Two of these stiffen the flat 1.9 mm steel floor of a tracked robot and keep its battery tray out of the water that runs over the floor. They lie lengthwise, 40 mm either side of centre, and may run over 490 mm of floor. The tray must sit 15 mm above the floor. Its M5 screws come down 41 and 249 mm from the rib's rear end, and reach 5 mm below the tray's underside. If the robot grounds on a stone, the pair takes 400 N upward at mid-length. The hull is open to spray and mud, and 120 pieces are needed a year.

Standing the tray 15 mm up and stiffening the floor can be one job, so I fold a channel 30 mm wide and 15 mm high, with its open side on the floor. A flat bar on edge could be as stiff, but would give the tray no seat.

It is 1.9 mm DC01, 484 mm long, laser-cut and folded, then welded to the floor and powder-coated with it. Powder reaches only a little way into the channel's open ends, so cavity wax is sprayed in through them after coating, or the inside would rust. The channel's section modulus is about 211 mm³. Half of the 400 N at mid-length gives 200 × 484 / 4 = 24,200 N mm, or 115 MPa, even with no help from the floor.

Two 6.4 mm holes in the top take M5 clinch nuts. The 13.1 mm of space inside leaves room for the nuts and the screws' ends.

CAD program (CadQuery, mm):

```python
"""Floor rib. +x is forward, and the rib's rear end lies at x = -350; y = 0 is the rib's own middle, and z = 0 the floor's upper face."""

import cadquery as cq

HULL_T = 1.9
CLINCH = {5: (6.4, 8.7, 2), 6: (8.7, 11, 4)}  # shank, body, height
CHANNEL_Y, CHANNEL_FROM, CHANNEL_TO, CHANNEL = 40, -350, 134, (30, 15)  # two channels stiffen the floor and carry the battery clear of it
BATTERY_X = -205
BATTERY_L = 170
STRAP_HOLES = [(s * (BATTERY_L / 2 + 19), y) for s in (-1, 1) for y in (-CHANNEL_Y, CHANNEL_Y)]
STRAP_SCREWS = [(BATTERY_X + x, y) for x, y in STRAP_HOLES]


def bar(width, height, radius):
    """A bar as long as the rib, standing on z = 0, with its two upper long edges rounded."""
    return (
        cq.Workplane("XY", origin=(CHANNEL_FROM, 0, 0))
        .box(CHANNEL_TO - CHANNEL_FROM, width, height, centered=(False, True, False))
        .edges("|X and >Z")
        .fillet(radius)
    )


wide, high = CHANNEL
result = (
    bar(wide, high, 2 * HULL_T)
    .cut(bar(wide - 2 * HULL_T, high - HULL_T, HULL_T))
    .faces(">Z")
    .workplane(origin=(0, 0, high))
    .pushPoints([(x, 0) for x, y in STRAP_SCREWS if y > 0])
    .hole(CLINCH[5][0], HULL_T)
)
```
